This smooth pulley runs on the back of a six-rib PK belt, 21.4 mm wide, that may wander 1 mm either way. The belt bends round 60 mm or more, and there is room for 80 mm. It turns with the outer ring of a sealed bearing, 40 mm across and 12 mm wide, centred on the belt; the inner ring is fixed. Measured from the belt's middle, the arm's fixed guard ring, 38 mm across at its foot and 37.2 mm at its tip, reaches to 8.5 mm behind, the arm's face lies 16 mm behind, and a fixed dust shield 54.5 mm across has its edge 9.3 mm in front. Belt load is 600 N, with 1,470 N in a snatch, at an average of 6,000 r/min and up to 120 °C. The maker needs 100,000 a year.

Moulding PA6-GF30 round the bearing's outer ring gives a light pulley with no press fit to loosen. Lips of 36 mm bore hold the 40 mm ring on both sides.

The pulley is 70 mm across and 25 mm wide. A rim of about 2 mm is carried by a 2 mm web with 34 thin ribs on each side. Even, thin walls cool alike and keep the rim round.

The belt face falls 0.1 mm in radius towards its edges, to centre the belt, and is skimmed true after moulding. The chamfers leave 24 mm of running face. A belt 1 mm off its line therefore has 0.3 mm to spare; on a pulley 24 mm wide it would overhang by 0.2 mm.

Behind the hub a collar overlaps the fixed ring by 4 mm with about 1.3 mm between them, and so shields the rear seal. It also takes the pin gates, from which the melt fills evenly outward.

The part in build123d (millimetres):

```python
"""Pulley."""

from math import radians, tan
from build123d import *

DRAFT = 1
CORE_DRAFT = 1.5
FILLET = 1
RIB_FILLET = 0.6
CHAMFER = 0.5
EDGE_BREAK = 0.3
PLAY = 0.2
BEARING_D = 40
BEARING_W = 12
PULLEY_D, PULLEY_W, PULLEY_RIM = 70, 25, 2
BELT_CROWN = 0.1  # centres the belt
PULLEY_RIBS, PULLEY_RIB, RIB_SWEEP = 34, 0.9, 4
PULLEY_WEB, PULLEY_HUB_D, PULLEY_HUB_W, LIP_BORE, COLLAR_D = 2, 45, 15, 36, 44.4


def lean(height, angle):
    return height * tan(radians(angle))


def section(*corners, x=0):
    """A half section to revolve about the upright at x: corners are (radius, z) or (radius, z, fillet)."""
    with BuildSketch(Plane.XZ.shift_origin((x, 0, 0))) as half:
        Polygon(*[c[:2] for c in corners], align=None)
        for c in corners:
            if len(c) == 3:
                fillet(half.vertices().sort_by_distance(c[:2])[0], c[2])
    return half.sketch


def spoke(angle, inner, outer, width, side=Align.CENTER):
    """The plan of a radial rib, on the ray at that angle or to one side of it."""
    with BuildSketch() as plan:
        with PolarLocations(inner, 1, angle):
            Rectangle(outer - inner, width, align=(Align.MIN, side))
    return plan.sketch


def sector(inner, outer, start, end):
    with BuildSketch() as plan:
        with BuildLine():
            arcs = [CenterArc((0, 0), r, start, end - start) for r in (inner, outer)]
            for t in (0, 1):
                Line(arcs[0] @ t, arcs[1] @ t)
        make_face()
    return plan.sketch


def drafted(plan, root, tip, angle, true_at=None):
    """The plan extruded from the height root to tip, narrowing by the draft; it has its size at true_at, or at the root."""
    way = (0, 0, 1 if tip > root else -1)
    with BuildPart() as prism:
        extrude(Pos(Z=root) * plan, abs(tip - root), dir=way)
        sides = prism.faces().filter_by(Plane.XY, reverse=True)
        draft(sides, Plane((0, 0, root if true_at is None else true_at), z_dir=way), angle)
    return prism.part


half, hub, web, outside = PULLEY_W / 2, PULLEY_HUB_W / 2, PULLEY_WEB / 2, PULLEY_D / 2
inside, step = outside - PULLEY_RIM, 360 / PULLEY_RIBS
with BuildSketch() as plan:
    add(sector(PULLEY_HUB_D / 2, inside - PLAY, 0, step))
    add([spoke(angle, 0, outside, PULLEY_RIB) for angle in (0, step)], mode=Mode.SUBTRACT)
    fillet(plan.vertices(), FILLET)
with BuildPart() as pocket:
    add(drafted(plan.sketch, half, web, DRAFT))
    fillet(pocket.edges().group_by(Axis.Z)[0], RIB_FILLET)
with BuildPart() as pulley:
    # The hub's lips hold the 6203 bearing
    revolve(section((BEARING_D / 2, 0), (outside, 0), (outside - BELT_CROWN, half - CHAMFER),
                    (outside - BELT_CROWN - CHAMFER, half), (inside + lean(half - hub, CORE_DRAFT), half, EDGE_BREAK),
                    (inside, hub, RIB_SWEEP), (LIP_BORE / 2, hub), (LIP_BORE / 2, BEARING_W / 2),
                    (BEARING_D / 2, BEARING_W / 2)))
    # Pockets leave the ribs and the web
    with PolarLocations(0, PULLEY_RIBS):
        add(pocket.part, mode=Mode.SUBTRACT)
    mirror(about=Plane.XY)
    # A collar behind the hub takes the gates, and overlaps the arm's guard ring
    slope = lean(half - hub, CORE_DRAFT)
    revolve(section((LIP_BORE / 2, 1 - hub), (LIP_BORE / 2, -hub), (BEARING_D / 2, -hub, RIB_FILLET),
                    (BEARING_D / 2 + slope, -half), (COLLAR_D / 2 - slope, -half), (COLLAR_D / 2, 1 - hub)))

result = pulley.part
```
